- Floor sheet of a hutch's pull-out tray. It is soiled daily, then scraped and hosed.
- Datum: the front edge and the centre line.
- The slot is 794 mm wide, with a back wall at 542.
- It slides on a front rail (0 to 18 mm), on side ledges from 379 mm outwards, and on crossbars whose flat tops lie at 317 to 329 and 525 to 537.
- A ramp from below ends 5 mm under the sheet, at an opening from 192 left to 108 right, and from 332 to 522 back.
- Wooden rims are glued on top. The back one is 12 mm thick and runs from 522 to 534 between the side ones, behind the opening too.
- Load: a 5 kg animal anywhere, plus 3 kg of spread bedding. Sag under the animal at most 5 mm.
- 5,000 a year.

Washing decides the surface and sag the thickness. The sheet is 4 mm plywood bought with white melamine on its faces. It is sawn to 790 × 540 mm, which leaves 2 mm at each side and at the back, and its cut edges are sealed.

The longest bay is 299 mm, from the front rail to the first crossbar. If a strip 200 mm wide takes the 50 N, at a stiffness of 6,000 MPa, it sags 50 × 299³ / (48 × 6,000 × 1,067) = 4.3 mm. That holds only if the face grain runs from front to back: across it, 4 mm plywood has about 1,000 MPa, and the same strip would sag 26 mm. So the sheet is sawn with its face grain along the 540 mm. Even then, 4.3 mm is close enough to the limit to need a test.

The ramp opening is cut as a notch, 300 mm wide and open at the back. A closed hole would leave only an 18 mm strip behind it, and the back rim already bridges that place. The notch's inner corners have a 4 mm radius, which a router leaves and which is easier to wipe than a sharp corner.

The part in CadQuery (millimetres):

```python
"""Tray bottom."""

import cadquery as cq

WIDTH = 830
DEPTH = 560
THICK = 18
INSIDE = WIDTH - 2 * THICK
GAP = 2
SIDE_PLAY = 2
TRAY_WIDTH, TRAY_DEPTH = INSIDE - 2 * SIDE_PLAY, DEPTH - THICK - GAP
TRAY_SHEET = 4
RIM = 12
TRAY_BACK_Y = TRAY_DEPTH - RIM
HATCH_X, HATCH_WIDTH, HATCH_DEPTH = -42, 300, 190
HATCH_Y = TRAY_BACK_Y - RIM / 2 - HATCH_DEPTH
HATCH_CORNER = 4

hatch = (
    cq.Workplane("XY")
    .center(HATCH_X, TRAY_DEPTH)
    .rect(HATCH_WIDTH, 2 * (TRAY_DEPTH - HATCH_Y))
    .extrude(-TRAY_SHEET)
    .edges("|Z")
    .fillet(HATCH_CORNER)
)

result = (
    cq.Workplane("XY")
    .center(0, TRAY_DEPTH / 2)
    .rect(TRAY_WIDTH, TRAY_DEPTH)
    .extrude(-TRAY_SHEET)
    .cut(hatch)
)
```
